Technicians drive the forklift by hand with a corded pendant. Between uses it rests on the console, where it must stay put while the truck travels and come out with one hand.

- Pendant: head 72 wide, 90 long and 42 mm high; below it a grip 48 wide, 100 long and 32 mm high, with the cord at its end. It weighs 0.4 kg.
- The console slopes at 20° down toward the nose. Its sloping face is 123 mm long, 3 mm sheet, with two 5.5 mm holes 50 mm apart up the slope, centred on it. M5 nuts sit beneath.
- A stop button's disc begins 81 mm to the right of the holes.
- The pendant lies keys up, grip toward the nose.
- 120 a year; no mould.

At 120 a year without a mould, a printed block is the cheapest way to get a pocket that fits. It is black ASA, printed standing on its foot, 88 x 108 mm, which fits the slope's 123 mm.

The pocket is 73 mm wide and 91 mm long, 1 mm more than the head each way. Its bed leans 7° further than the console, so the pendant lies at 27° and its head settles against the lower wall. A 49 mm slot through that wall lets the grip and cord out, and leaves a 12 mm shoulder on each side to hold the head.

The pocket is 28 mm deep, so 14 mm of the head stands proud for the fingers. Its mouth flares by 3 mm over the top 8 mm, so the pendant finds its way in without looking.

Two M5 screws sit in deep counterbores on a 6 mm floor, below the bed, where they cannot scratch the pendant.

The model, in CadQuery:

```python
"""Holster."""

import math

import cadquery as cq

HOLSTER = (88, 108)
HOLSTER_TILT = 7
HOLSTER_PITCH = 50
HOLSTER_SEAT, HOLSTER_H, HOLSTER_FLOOR = 20, 48, 6
HOLSTER_LEAD, HOLSTER_FLARE = 8, 22  # the mouth's depth and angle: 3 wider all round
PENDANT_HEAD, PENDANT_GRIP = (72, 90, 42), (48, 100, 32)
CLEAR = {3: 3.4, 4: 4.5, 5: 5.5, 6: 6.6, 8: 9, 10: 11, 12: 13.5, 16: 17.5}
CAP_HEAD = {3: 5.5, 4: 7, 5: 8.5, 6: 10, 8: 13, 10: 16, 12: 18, 16: 24}

HOLSTER_SCREWS = [(0, way * HOLSTER_PITCH / 2) for way in (-1, 1)]
tilt = math.radians(HOLSTER_TILT)
HOLSTER_BED = cq.Plane(
    origin=(0, 0, HOLSTER_SEAT),
    xDir=(1, 0, 0),
    normal=(0, -math.sin(tilt), math.cos(tilt)),
)

width, length = HOLSTER
holster = (
    cq.Workplane("XY")
    .box(width, length, HOLSTER_H + 10, centered=(True, True, False))
    .edges("|Z")
    .fillet(8)
)
holster = holster.cut(
    cq.Workplane(HOLSTER_BED)
    .workplane(offset=HOLSTER_H - HOLSTER_SEAT)
    .rect(2 * width, 2 * length)
    .extrude(30)
)

head, grip = PENDANT_HEAD, PENDANT_GRIP
head_pocket = (
    cq.Sketch()
    .push([(0, 0.5)])
    .rect(head[0] + 1, head[1] + 1)
    .reset()
    .vertices()
    .fillet(5)
    .reset()
)
grip_pocket = cq.Sketch().push([(0, -length / 2)]).rect(grip[0] + 1, length).reset()
for pocket in (head_pocket, grip_pocket):
    holster = holster.cut(cq.Workplane(HOLSTER_BED).placeSketch(pocket).extrude(50))
    holster = holster.cut(
        cq.Workplane(HOLSTER_BED)
        .workplane(offset=HOLSTER_H - HOLSTER_SEAT - HOLSTER_LEAD)
        .placeSketch(pocket)
        .extrude(HOLSTER_LEAD + 1, taper=-HOLSTER_FLARE)
    )

result = (
    holster.copyWorkplane(cq.Workplane("XY", origin=(0, 0, 30)))
    .pushPoints(HOLSTER_SCREWS)
    .cboreHole(CLEAR[5], CAP_HEAD[5] + 2, 30 - HOLSTER_FLOOR, 30)
)
```
